Between the body of a quadcopter and the fork that carries two of its rotors runs a bare carbon tube, 12 mm square, with its axis 8 mm above the belly plane. This piece covers the 110 mm of tube between them, from a body root 25 mm wide and 25 mm high to a fork 22 mm wide whose top is also at 25 mm. It must carry six silicone-covered motor wires of 2 mm, which already have their plugs on, and a flat sensor lead up to 0.5 mm thick along the underside. Two rotors at full thrust bend this stretch with up to 5.4 N m, most of it taken by the tube. Twenty are made a year, for use outdoors in dry weather.

The tube gives the stiffness, so this piece can be a PETG print, bonded on. It prints lying, with its layers along the bending rather than across it.

Its section is 22 × 25 mm, in line with the fork. The tube's socket has 0.2 mm a side for adhesive, and lead-ins at both ends so that the piece slides on without scraping the adhesive off.

Above the socket, a channel 10 mm wide and 7.4 mm deep takes the six wires. It is open on top, because plugs would not pass through a closed duct. Two pairs of lips leave a slit of 1.5 mm: a soft 2 mm wire presses through it and stays in.

The sensor lead lies in a groove 10 mm wide and 0.6 mm deep under the belly, which still leaves 1.2 mm of floor below the socket, and 0.7 mm at its widened mouths.

CAD program (CadQuery, mm):

```python
"""Spine half."""

import cadquery as cq

PLAY = 0.2
TUBE = 12
TUBE_Z = 8
ROOT_END = 112
SPINE_W, SPINE_H, EDGE = 22, 25, 2.5
SPINE_WAY_W, SPINE_WAY_Z = 10, 17.6
SPINE_CLIPS, SPINE_CLIP_L = (30, 62), 10
CLIP_SLIT, CLIP_T = 1.5, 0.6  # the 2 mm silicone wires press in from above, with their plugs on
FORK_X = 260
FORK_STEM = 38
EYE_GROOVE_W = 10
EYE_GROOVE_Z = 0.6


def block(x0, x1, y0, y1, z0, z1):
    """A box between its bounds."""
    return cq.Workplane(origin=(x0, y0, z0)).box(x1 - x0, y1 - y0, z1 - z0, centered=False)


def beam(length, width, height):
    """A beam that runs along X: bevelled at the bed, rounded on top."""
    return (
        block(0, length, -width / 2, width / 2, 0, height)
        .edges("|X and >Z")
        .fillet(EDGE)
        .edges("|X and <Z")
        .chamfer(EDGE)
    )


def tube_socket(x0, x1, mouths):
    """The bonded seat of a carbon tube along X. Each mouth (place, way in) has a lead-in on floor and sides; the bridged roof stays plain."""
    half = TUBE / 2 + PLAY
    low, high = TUBE_Z - half, TUBE_Z + half
    socket = block(x0, x1, -half, half, low, high)
    for x, way in mouths:
        sections = []
        for depth, ease in ((0, 0.5), (1.2, -0.1)):
            side = [(half + ease, low - ease), (half + ease, high - 3), (half - 0.4, high - 1)]
            outline = side + [(-y, z) for y, z in reversed(side)]
            sections.append(cq.Wire.makePolygon([cq.Vector(x + way * depth, y, z) for y, z in outline], close=True))
        socket = socket.union(cq.Workplane(obj=cq.Solid.makeLoft(sections, True)))
    return socket


def wire_clip(length, width):
    """Two lips over a wire channel along X, with their tops at z = 0."""
    return (
        cq.Workplane("YZ")
        .polyline([
            (CLIP_SLIT / 2, 0),
            (CLIP_SLIT / 2, -CLIP_T),
            (width / 2, (CLIP_SLIT - width) / 2 - CLIP_T),
            (width / 2, 0),
        ])
        .close()
        .extrude(length / 2, both=True)
        .mirror("XZ", union=True)
    )


length = FORK_X - FORK_STEM - ROOT_END
spine = beam(length, SPINE_W, SPINE_H)
spine = spine.cut(block(0, length, -SPINE_WAY_W / 2, SPINE_WAY_W / 2, SPINE_WAY_Z, SPINE_H))
for x in SPINE_CLIPS:
    spine = spine.union(wire_clip(SPINE_CLIP_L, SPINE_WAY_W).translate((x, 0, SPINE_H)))
spine = spine.cut(tube_socket(0, length, ((0, 1), (length, -1))))
spine = spine.cut(block(0, length, -EYE_GROOVE_W / 2, EYE_GROOVE_W / 2, 0, EYE_GROOVE_Z))

result = spine
```
